Technicians must reach a plate handler's electronics without taking off its column or arm. This rear half of the base's cover therefore slides out rearward. Sizes are in mm from the column's axis at bench level, x rearward.
- The floor's top is at 48. Its edge runs at y ±146 to x = 59, then narrows to ±89 at x = 186, with 26 corner radii. Outside it a step lies at 44.
- A rear panel, 142 wide and 104 high, stands on the floor at x = 186.5 and leans 3° inward. It has M3 threads at y ±65.5, 30 and 86 up; its sockets, the mains inlet among them, and its open vent slots lie within y ±57, up to 90.
- The fixed front half ends at x = -0.5, with a 1 mm strip web between; its roof's top is at 172.5.
- A 74 flange turns in the middle, a turntable above 176. The opening's trim adds 2.3 in height.
- Spills of 30 ml stay out.
- Yearly need: 150; tools below 8,000 euros.

Access decides the shape. The opening for the column is a half circle of 80 mm, open at the joint, so the cover leaves rearward with the column in place. Its plan never narrows toward the joint, and the side walls therefore pass the floor's edge. The roof's top is at 172.5 mm; with the trim it still has 1.2 mm below the turntable.

It is thermoformed in ABS V0, because an injection mould of this size would exceed the tool limit. The wall is 3 mm after forming: roof and walls have about 2.4 times the area of the plan, so a 3 mm sheet would thin to about 1.3 mm on average. The sheet must start at about 8 mm, and be blown up before the mould enters, so that it thins evenly. The 3° draft is also the panel's lean, so the rear wall lies flat on the panel and four M3 screws hold it. A window 118 mm wide, open at the bottom and reaching 96 mm above the floor, bares the sockets and leaves 12 mm of wall over the panel on each side.

The lower edge ends at 44.5 mm, 3.5 mm below the floor's top, so running water drops outside the floor's edge.

Under a plain wall, water would turn in at the window's upper edge, and run down the panel over the vents and the mains inlet. A drip rail is therefore glued on above the window, 140 mm long, 5 mm deep and falling 6 mm from its middle to each end, so that the water runs down beside the window, 11 mm from its edge. A lip along the rail's outer edge makes a channel 3 mm deep: a plain ledge, square to the leaning wall, would hold back only 0.3 mm of water, and the rest would fall toward the mains plug. The rail is routed from 5 mm ABS V0 sheet, because formed with the wall it would lock the cover on its mould. Solvent cement joins it to the wall without a gap along its whole length, so that no water gets behind it.

CAD program (CadQuery, mm):

```python
"""Service cover. The rear half: with four screws out of the rear panel, it slides out from under the turntable."""

from math import cos, radians, sin, tan
import cadquery as cq

PLATE_T = 9.53
SKIN = 3
CLEAR = {2: 2.4, 2.5: 2.9, 3: 3.4, 4: 4.5, 5: 5.5, 6: 6.6, 8: 9}
SEAM = 0.5
SKIRT_ROWS = [(33, 28), (124, 14), (135, 1.5), (139.5, 1)]  # height and inset of the rows of a neighbouring skirt; only the first height counts here
FRAME_Z = SKIRT_ROWS[0][0] + SKIN
BASE_R = 150
BASE_REAR = 190
BASE_Z = FRAME_Z + 12
TOWER_Z = 130
GUTTER_Z = BASE_Z - 4
DRIVE_Z, STANDOFF_H, SPOT_FACE = TOWER_Z + PLATE_T, 30, 0.5
COVER_FOOT, COVER_Z, COVER_DRAFT, COVER_R, COVER_HOLE, COVER_WINDOW = BASE_Z - 9, DRIVE_Z + STANDOFF_H + SKIN, 3, 10, 80, (118, 96, 8)
RAIL_L, RAIL_DEPTH, RAIL_H, RAIL_FALL, RAIL_LIP = 140, 5, 6, 6, 1.5  # drip rail, glued on
RAIL_Z = COVER_WINDOW[1] + 9  # its underside at the middle, above the floor
PANEL = cq.Plane(
    origin=(BASE_REAR - SKIN - (BASE_Z - COVER_FOOT) * tan(radians(COVER_DRAFT)), 0, BASE_Z),
    xDir=(0, 1, 0),
    normal=(cos(radians(COVER_DRAFT)), 0, sin(radians(COVER_DRAFT))),
)


def base_plan(inset=0):
    plan = (
        cq.Workplane("XY", origin=(0, 0, COVER_FOOT))
        .moveTo(0, -BASE_R)
        .lineTo(60, -BASE_R)
        .lineTo(BASE_REAR, -92)
        .lineTo(BASE_REAR, 92)
        .lineTo(60, BASE_R)
        .lineTo(0, BASE_R)
        .threePointArc((-BASE_R, 0), (0, -BASE_R))
        .wire()
        .val()
    )
    plan = plan.fillet2D(30, [v for v in plan.Vertices() if v.X > 1])
    return plan.offset2D(-inset)[0] if inset else plan


def base_cover_body(wall=0):
    return (
        cq.Workplane("XY", origin=(0, 0, COVER_FOOT))
        .newObject([base_plan(wall)])
        .toPending()
        .extrude(COVER_Z - wall - COVER_FOOT, taper=COVER_DRAFT)
        .faces(">Z")
        .edges()
        .fillet(COVER_R - wall)
    )


def drill(d, level, depth):
    """Holes at the rear panel's four screws, from a level above the cover's inner face."""
    return (
        cq.Workplane(PANEL)
        .workplane(offset=level)
        .center(0, 58)
        .rarray(131, 56, 2, 2)
        .circle(d / 2)
        .extrude(-depth)
    )


def rail_bar(low, high, level, depth):
    """A bar that falls from its middle to both ends, from a level above the cover's inner face."""
    end = RAIL_L / 2
    return (
        cq.Workplane(PANEL)
        .workplane(offset=level)
        .polyline(
            [
                (-end, low - RAIL_FALL),
                (0, low),
                (end, low - RAIL_FALL),
                (end, high - RAIL_FALL),
                (0, high),
                (-end, high - RAIL_FALL),
            ]
        )
        .close()
        .extrude(depth)
    )


rear = cq.Workplane("XY", origin=(SEAM, 0, GUTTER_Z + 0.5)).box(
    BASE_REAR, 2 * BASE_R, COVER_Z, centered=(False, True, False)
)
window = (
    cq.Workplane(PANEL)
    .placeSketch(cq.Sketch().rect(COVER_WINDOW[0], 2 * COVER_WINDOW[1]).vertices().fillet(COVER_WINDOW[2]))
    .extrude(2 * SKIN, both=True)
)

# The rail is drawn from within the wall, so that both make one solid; the cut leaves its channel and lip
rail = rail_bar(RAIL_Z, RAIL_Z + RAIL_H, SKIN / 2, SKIN / 2 + RAIL_DEPTH).cut(
    rail_bar(RAIL_Z + RAIL_H / 2, RAIL_Z + RAIL_H + 1, 1, SKIN - 1 + RAIL_DEPTH - RAIL_LIP)
)

cover = (
    base_cover_body()
    .cut(base_cover_body(SKIN))
    .cut(cq.Workplane("XY").circle(COVER_HOLE / 2).extrude(COVER_Z + SKIN))
    .intersect(rear)
    .cut(window)
    .cut(drill(CLEAR[3], SKIN, 2 * SKIN))
    .cut(drill(7, SKIN + 1, 1 + SPOT_FACE))
    .union(rail)
)

result = cover
```
